Under a drone's plywood deck hangs a compact camera, lens down. Something must locate it and cushion it in rough landings, while straps carry its weight.

Datum: deck underside, camera centre; y aft, z up, mm.

- Camera body: 60 wide, 99 long, 27 deep, its four upright edges rounded to 6, back toward the deck.
- A trigger plug, 14 wide and 7 high, enters the rear end. It lies flush with the camera's lens-side face and stays plugged in.
- Two camera straps, 12 wide, run down the camera's sides at y -42.5 and 35 and through the deck.
- A battery strap, 16 wide, crosses the deck's underside at y 3 over a width of 44.
- The camera comes out downward, through an opening 64 wide.
- A payload of up to 0.5 kg pushes sideways or forward at 3 g: 15 N.

Yearly quantity: 2,000. Low mass matters.

The job is to locate and cushion, not to lift, so pressed foam suits it: soft against the camera, light, and easily glued to the deck.

It is a box open below, 70 x 109 mm outside. The pocket is 60.2 x 99.2 mm, so the camera slides in without rattling. Walls are 5 mm thick. Pushed forward, 15 N spreads over about 48 x 19 mm of end wall, between the camera's rounded edges, roughly 0.016 MPa.

A 3 mm roof keeps the camera's back off the plywood. The box is 22 mm deep in all and grips 19 mm of the body. It stops there because the trigger plug then passes 1 mm below the rear wall, and no notch is needed.

The side walls have gaps 14 mm wide for the camera straps, which can then lie straight against the body. These gaps leave the front wall and the middles of the side walls hanging from the roof alone, where 15 N at half their 19 mm depth gives 143 N mm, or about 0.5 MPa in a section of 70 x 5 mm, while light moulded foam gives way at about 0.3 MPa. Shallower gaps that tie the corners would not cure this, since the walls would still bend between them. So the cradle is moulded in expanded polypropylene of 80 g/l, which bears about 1 MPa, nearly twice the stress. Its 45 cm³ then weigh 3.6 g, about 2 g more than at 30 g/l. Most glues hold poorly on polypropylene, so the cradle is stuck to the deck with a hot melt made for it. A 52 x 22 mm opening in the roof leaves room for the battery strap, which would otherwise lift the cradle off the deck. Every feature runs along the mould's opening, so two plain halves make it.

CAD program (CadQuery, mm):

```python
"""Camera cradle. Hangs under the deck, open below.

Moulded in expanded polypropylene of 80 g/l: lighter foam gives way where the walls hang from the roof.

The solid's origin is at the deck's underside and the camera's centre.
The constants ending in _Y count aft from the wing's leading edge at its root.
"""

import cadquery as cq

PLAY = 0.2  # in moulded pockets
LENS_Y = -115
PACK = (22, 146, 51)
PACK_STRAP = 16
PACK_STRAP_Y = (-170, -100)
CAMERA, CAMERA_Y, CRADLE_WALL, CRADLE_ROOF, CRADLE_H = (60, 99, 27), LENS_Y + 12, 5, 3, 22
CAMERA_STRAP, CAMERA_STRAP_Y = 12, (-145.5, -68)  # one on each side of the lens

pocket = (
    cq.Workplane("XY")
    .workplane(offset=-CRADLE_ROOF)
    .rect(CAMERA[0] + PLAY, CAMERA[1] + PLAY)
    .extrude(-CRADLE_H)
    .edges("|Z")
    .fillet(3)
)

# the straps' ways
strap_ways = (
    cq.Workplane("XY")
    .pushPoints([(side * (CAMERA[0] / 2 + CRADLE_WALL), y - CAMERA_Y) for side in (-1, 1) for y in CAMERA_STRAP_Y])
    .box(2 * CRADLE_WALL + PLAY, CAMERA_STRAP + 2, 3 * CRADLE_H)
)

# the way of the battery strap
pack_strap_way = (
    cq.Workplane("XY")
    .center(0, PACK_STRAP_Y[1] - CAMERA_Y)
    .rect(2 * PACK[0] + 8, PACK_STRAP + 6)
    .extrude(-CRADLE_ROOF - 1)
    .edges("|Z")
    .fillet(3)
)

cradle = (
    cq.Workplane("XY")
    .rect(CAMERA[0] + 2 * CRADLE_WALL, CAMERA[1] + 2 * CRADLE_WALL)
    .extrude(-CRADLE_H)
    .edges("|Z")
    .fillet(5)
    .cut(pocket)
    .cut(strap_ways)
    .cut(pack_strap_way)
)

result = cradle
```
